Needed: the upper half of a toy robot's right forearm, a hollow shell that joins elbow and hand. Datum: the elbow axis where it crosses the forearm's centreline.

- Upper arm: ends 21.2 mm inboard.
- Elbow peg, along the axis: 12 mm journal from 21.1 to 18 mm inboard; flange face 18 mm inboard, flange 20 mm across with two stop lugs reaching 12.4 mm; 9 mm nose from 3.8 to 0.3 mm inboard.
- Toothed disc on the peg: 21 mm across flats. It turns with the forearm and slides 0.7 mm.
- Spring behind the disc, 12.6 mm across, held by a push-on washer on the nose: 16 mm across, its flat from 3.8 to 3.5 mm inboard, its teeth to 3 mm.
- The elbow bends 90 degrees and ends on stops.
- Hand: a tang 14 mm wide and 16 mm deep, with a flange 20 mm wide from 52.1 to 54.1 mm along the forearm. The palm starts at 56.8 mm.
- Load: 30 N at the fingertips, 105 mm out.
- Lower half: three 2.6 mm screws from below, 9 mm outboard at 8 mm behind the axis, and 17 mm inboard and 18 mm outboard at 38 mm along.
- 60,000 a year.

Two joints have to be trapped when the halves close, so this half is a shell with ribs that all point at the split. It is injection moulded ABS with 2 mm walls, which a plain mould releases without slides.

At the wrist a 2 mm cross wall stands from 54.3 to 56.3 mm, between the hand's flange and the palm. Its notch is 14.2 mm wide and 8.1 mm deep, so the tang can neither turn nor pull out. The fingertip load makes 30 × 51 = 1.5 N m there, shared by both halves' walls.

At the elbow, ribs carry the peg behind its flange and at its nose. Guides that run on from the nose's housing hold the disc's flats with 0.35 mm of play at the split, which their draft narrows to 0.18 mm at the flats' ends. Stops beside the lugs end the travel: 30 N at 105 mm makes 3.2 N m.

Three bosses hold the screws' threads and enter the lower half's wells, which lines up the seam. A raised plate, 1.1 mm high, decorates the outside.

CAD program (CadQuery, mm):

```python
"""Forearm top."""

import math
import cadquery as cq

WALL, RIB, DRAFT, PIN_DRAFT = 2, 1.4, 0.7, 0.55
SEAM = 37  # a round face starts at this angle, clear of the partings
DEEP = 45  # further than any wall stands from its parting
BOSS = 5.5
PILOT = 2.1
SPIGOT = 1
ROOT = 0.7  # radius at the roots of ribs and thin walls
ELBOW_FACE = -21
ELBOW_SEAT = -18
JOURNAL = 12
NOSE_TIP = 9
DETENT_TOOTH = 0.7
DETENT_THICK = 2.5
DETENT_FLATS = 21
LUG_REACH = 12.4
LUG_WIDE = 8.8
STOP_THICK = 2.8
SPRING_FITTED = 8.5  # 26 N: the joint slips at 0.3 N m
DISC_BACK = 2 * DETENT_THICK + DETENT_TOOTH + 0.05
RETAINER = (16, 0.3, 0.8)  # a push-on washer on the nose keeps the spring squeezed: outside, thickness, height of its teeth
NOSE_STEP = DISC_BACK + SPRING_FITTED
NOSE_RIB = NOSE_STEP + RETAINER[2] + 0.35
GUIDE_START, GUIDE_COVE = 7, 1.2  # the disc's guides have round roots from here on, and meet the nose's bearing in this radius
FOREARM_SCREWS = ((9, 0, -8), (-17, 0, 38), (18, 0, 38))
WRIST_Z, TANG = 54.3, (14, 8)

# A form: the axis it runs along, rows of (place, lowest, highest, depth, fullness), and which ends are open
FOREARM = ("z", ((-21, -5, 5, 5, 2), (-18, -12, 13, 13, 2.1), (-8, -18, 21, 21, 2.3), (12, -20, 27, 27, 2.3),
                 (28, -26, 29, 29, 2.1), (42, -26, 27, 27, 2), (52, -23, 23, 23, 2)), (False, True))
CUFF = ("z", ((47, -24.5, 24.5, 24.5, 2), (50, -26, 26, 26, 2), (55, -26, 26, 26, 2), (58, -24, 24, 24, 2)), (False, False))
CUFF_LIP = ("z", ((52, -22.5, 22.5, 22.5, 2), (57, -22.5, 22.5, 22.5, 2), (62, -22, 22, 22, 2)), (True, True))
ELBOW_HUB = ("x", ((ELBOW_FACE, -16, 16, 16, 2.1), (-15, -16.8, 16.8, 16.8, 2.1), (-5, -16.8, 16.8, 16.8, 2.1)), (False, True))
FOREARM_FORMS = (FOREARM, CUFF, CUFF_LIP, ELBOW_HUB)


def running(rows):
    """The distance run at each row."""
    run = [0]
    for a, b in zip(rows, rows[1:]):
        run.append(run[-1] + math.hypot(b[0] - a[0], max(abs(q - p) for p, q in zip(a[1:4], b[1:4]))))
    return run


def contour(rows, count=160):
    """Fine rows on curves that pass through the given ones and never overshoot them."""
    starts, fine = running(rows), []
    steps = [b - a for a, b in zip(starts, starts[1:])]
    rates = [[(q - p) / h for p, q in zip(a, b)] for a, b, h in zip(rows, rows[1:], steps)]
    slopes = [rates[0], *([2 * p * q / (p + q) if p * q > 0 else 0 for p, q in zip(a, b)] for a, b in zip(rates, rates[1:])), rates[-1]]
    for s in (starts[-1] * i / count for i in range(count + 1)):
        k = min(sum(start <= s for start in starts), len(steps)) - 1
        t, h = (s - starts[k]) / steps[k], steps[k]
        fine.append([(1 + 2 * t) * (1 - t) ** 2 * a + t * (1 - t) ** 2 * h * p + t * t * (3 - 2 * t) * b + t * t * (t - 1) * h * q
                     for a, b, p, q in zip(rows[k], rows[k + 1], slopes[k], slopes[k + 1])])
    return fine


def between(rows, keys, key):
    k = min(max(sum(known <= key for known in keys), 1), len(keys) - 1)
    t = min(max((key - keys[k - 1]) / (keys[k] - keys[k - 1]), 0), 1)
    return [a + (b - a) * t for a, b in zip(rows[k - 1], rows[k])]


def row_at(fine, u, inset=0):
    """The row at u of the surface that lies inset below the skin."""
    places = [r[0] for r in fine]
    ball = [(between(fine, places, u + inset * math.sin(a)), inset * math.cos(a)) for a in (math.radians(k) for k in range(-90, 91, 5))]
    least, most = (min, max) if inset > 0 else (max, min)
    return [u, most(r[1] + d for r, d in ball), least(r[2] - d for r, d in ball), least(r[3] - d for r, d in ball), between(fine, places, u)[4]]


def height(form, at, inset=0):
    """How far the skin stands from the parting, over the point at."""
    x, _, z = at
    u, v = (z, x) if form[0] == "z" else (x, z)
    _, v0, v1, high, n = row_at(contour(form[1]), u, inset)
    out = (2 * v - v0 - v1) / (v1 - v0)
    return high * max(1 - abs(out) ** n, 0) ** (1 / n)


def arch(along, row, tilt, sink, lean):
    """Half a section, standing on the parting. Its flanks lean in and its plane tilts, for draft."""
    u, v0, v1, high, n = row
    mid, wide = (v0 + v1) / 2, (v1 - v0) / 2
    lean, flanks = min(lean * high, 0.3 * wide), []

    def spot(v, h):
        return cq.Vector(v, h, u + tilt * h) if along == "z" else cq.Vector(u + tilt * h, h, v)

    turns = [(math.cos(t) ** (2 / n), math.sin(t) ** (2 / n)) for t in (math.pi / 2 * k / 60 for k in range(60))] + [(0, 1)]
    for way in (-1, 1):
        fine = [(mid + way * (wide - lean * s) * c, high * s) for c, s in turns]
        run = running(fine)
        flanks.append([spot(*between(fine, run, run[-1] * k / 7)) for k in range(8)])
    points = [spot(v0 - lean * sink / high, -sink), *flanks[0][1:], *flanks[1][-2:0:-1], spot(v1 + lean * sink / high, -sink)]
    ways = [(spot(lean, high) - spot(0, 0)).normalized() * (points[1] - points[0]).Length,
            (spot(lean, 0) - spot(0, high)).normalized() * (points[-1] - points[-2]).Length]
    return cq.Wire.assembleEdges([
        cq.Edge.makeSpline(points, tangents=ways, parameters=list(range(len(points))), scale=False),
        cq.Edge.makeLine(points[-1], points[0]),
    ])


def half(form, inset=0, sink=0, past=0):
    """The solid half of a form above its parting, inset below the skin. It sinks through the parting and runs past its open ends."""
    along, given, ends = form
    first, last = (given[k][0] + way * (-past if is_open else inset) for k, way, is_open in zip((0, -1), (1, -1), ends))
    skin = contour(given)
    fine = [row_at(skin, first + (last - first) * (1 - math.cos(math.pi * k / 80)) / 2, inset) for k in range(81)]
    fine = [r for r in fine if r[2] - r[1] > 3 and r[3] > 1.5]
    run = running(fine)
    count, slope = min(3 * len(given) - 4, 18), math.tan(math.radians(1.2))
    rows = [between(fine, run, run[-1] * k / (count - 1)) for k in range(count)]
    tilts = [slope * (1 - 2 * k / (count - 1)) for k in range(count)]
    return cq.Solid.makeLoft([arch(along, row, tilt, sink, 2 * slope) for row, tilt in zip(rows, tilts)])


def cone(at, way, d, length, draft=0):
    """A round of diameter d at its foot, which swells by the draft."""
    at, way = cq.Vector(at), cq.Vector(way)
    if draft:
        solid = cq.Solid.makeCone(d / 2, d / 2 + length * math.tan(math.radians(draft)), length, at, way)
    else:
        solid = cq.Solid.makeCylinder(d / 2, length, at, way)
    return solid.rotate(at, at + way, SEAM)


def rib(xs, zs, start=-2, end=DEEP, draft=DRAFT):
    """A rib from start up to the wall. It has its sizes at its foot, and swells by the draft."""
    wide, high, long = abs(xs[1] - xs[0]), end - start, abs(zs[1] - zs[0])
    swell = high * math.tan(math.radians(draft))
    return cq.Solid.makeWedge(wide, high, long, -swell, -swell, wide + swell, long + swell, cq.Vector(min(xs), start, min(zs)))


def slot(xs, zs, depth):
    """A drafted notch in the rim or a rib."""
    return rib(xs, zs, end=depth, draft=-DRAFT)


def ribbed(room, wall):
    """A room less the rib that stands in it, with round roots."""
    rest = cq.Compound.makeCompound(room.cut(wall).Solids())
    roots = cq.Compound.makeCompound(rest.Edges()).cut(*room.Edges(), *wall.Edges()).Edges()
    # the room opens at y = -1; the edges there stay sharp
    return rest.fillet(ROOT, [edge for edge in roots if edge.positionAt(0.5).y > -0.99])


def turned(at, points):
    """A solid of revolution about the screw at a place, from (radius, y) points."""
    return cq.Workplane("XY", origin=at).polyline(points).close().revolve(360, (0, 0), (0, 1))


def detent_housing(seat):
    """A U with round corners: the nose's bearing, and the disc's guides where they join it."""
    flat, start, end = DETENT_FLATS / 2 + 0.2, seat + GUIDE_START, seat + NOSE_RIB

    def corners(x):
        return lambda edge: edge.Length() > DEEP and abs(edge.Center().x - x) < 1

    outside = cq.Workplane(obj=rib((start, end + WALL), (-flat - RIB, flat + RIB)))
    outside = outside.edges().filter(corners(end + WALL)).fillet(GUIDE_COVE + RIB)
    pocket = cq.Workplane(obj=rib((seat, end), (-flat, flat), draft=-DRAFT))
    pocket = pocket.edges().filter(corners(end)).fillet(GUIDE_COVE)
    return outside.cut(pocket).edges().filter(corners(start)).fillet(0.5).solids().val()


def detent_ribs(seat):
    """The disc's guides, and this half's stop for each end of the range.
    At either end both lugs lie flat on a stop, which bears 5 N m.."""
    flat, flank, xs = DETENT_FLATS / 2 + 0.2, LUG_WIDE / 2, (seat - 3, seat + DETENT_THICK + 0.1)
    stops = [rib(xs, (-(flank + 0.05), -(flank + STOP_THICK)), LUG_REACH - 3),
             rib(xs, (-(LUG_REACH - STOP_THICK), -LUG_REACH), flank + 0.02)]
    pads = [rib((seat + NOSE_STEP + RETAINER[1] + 0.2, seat + NOSE_RIB + 1), (s * 5.4, s * 7.4)) for s in (1, -1)]  # take a push on the retainer's flat
    free = rib((seat + 3.2, seat + GUIDE_START + 1), (flat, flat + RIB))
    joined = rib((seat + 2, seat + GUIDE_START + 1), (-flat, -flat - RIB))  # one guide runs into the stop
    return [*stops, *pads, free, joined.cut(slot((seat + 1, seat + 3.2), (-DEEP, DEEP), flank + 0.3))]


def hollow():
    """The room inside the half shell, less the ribs and bosses that stand in it."""
    first, *rest = [half(form, WALL, 1, 1) for form in FOREARM_FORMS]
    room = first.fuse(*rest)
    walls = [rib((-30, 30), (WRIST_Z, WRIST_Z + WALL)),
             detent_housing(ELBOW_SEAT),
             rib((ELBOW_SEAT - 4, ELBOW_SEAT - 0.12), (-8.5, 8.5)),  # the flange's seat
             *(cone((x, -2, z), (0, 1, 0), BOSS, DEEP, DRAFT) for x, _, z in FOREARM_SCREWS)]
    for wall in walls:
        room = ribbed(room, wall)
    return room.cut(*detent_ribs(ELBOW_SEAT))


first, *rest = [half(form) for form in FOREARM_FORMS]
forearm = cq.Workplane(obj=first.fuse(*rest).clean())

# guard plate: a raised panel that follows the skin
outline = [(-7, 15), (-5, -5), (4, -9), (13, 2), (34, 5), (34, 21), (10, 21)]  # (z, x)
plate = (
    cq.Workplane("ZX", origin=(0, 2, 0))
    .placeSketch(cq.Sketch().polygon([*outline, outline[0]]).vertices().fillet(2.5))
    .extrude(DEEP - 2, taper=PIN_DRAFT)
)
forearm = forearm.union(cq.Workplane(obj=half(FOREARM, -1.1, 1)).intersect(plate))

forearm = forearm.cut(hollow())

# ports for the elbow's journal and nose, and for the wrist's tang
forearm = (
    forearm
    .cut(cone((ELBOW_SEAT + 1, 0, 0), (-1, 0, 0), JOURNAL + 0.25, 5))
    .cut(cone((ELBOW_SEAT + NOSE_RIB - 1, 0, 0), (1, 0, 0), NOSE_TIP + 0.2, 3.6))
    .cut(slot((-TANG[0] / 2 - 0.1, TANG[0] / 2 + 0.1), (WRIST_Z - 2, WRIST_Z + 3), TANG[1] + 0.1))
)

# Each boss enters its well, which lines the halves up
for at in FOREARM_SCREWS:
    forearm = forearm.union(turned(at, [(0, 1), (2.6, 1), (2.6, 0.3 - SPIGOT), (2.3, -SPIGOT), (0, -SPIGOT)]))

# pilots are cored down to the wall
r, slope = PILOT / 2 + 0.03, math.tan(math.radians(PIN_DRAFT))
for at in FOREARM_SCREWS:
    over = [form for form in FOREARM_FORMS if form[1][0][0] < at["xyz".index(form[0])] < form[1][-1][0]]
    deep = min(max(height(form, at, WALL + 0.6) for form in over), 22)
    forearm = forearm.cut(turned(at, [(0, -2), (1.4, -2), (1.4, -SPIGOT), (r, 0.4 - SPIGOT), (r - slope * (deep + 0.6), deep), (0, deep)]))

result = forearm.mirror("YZ")
```
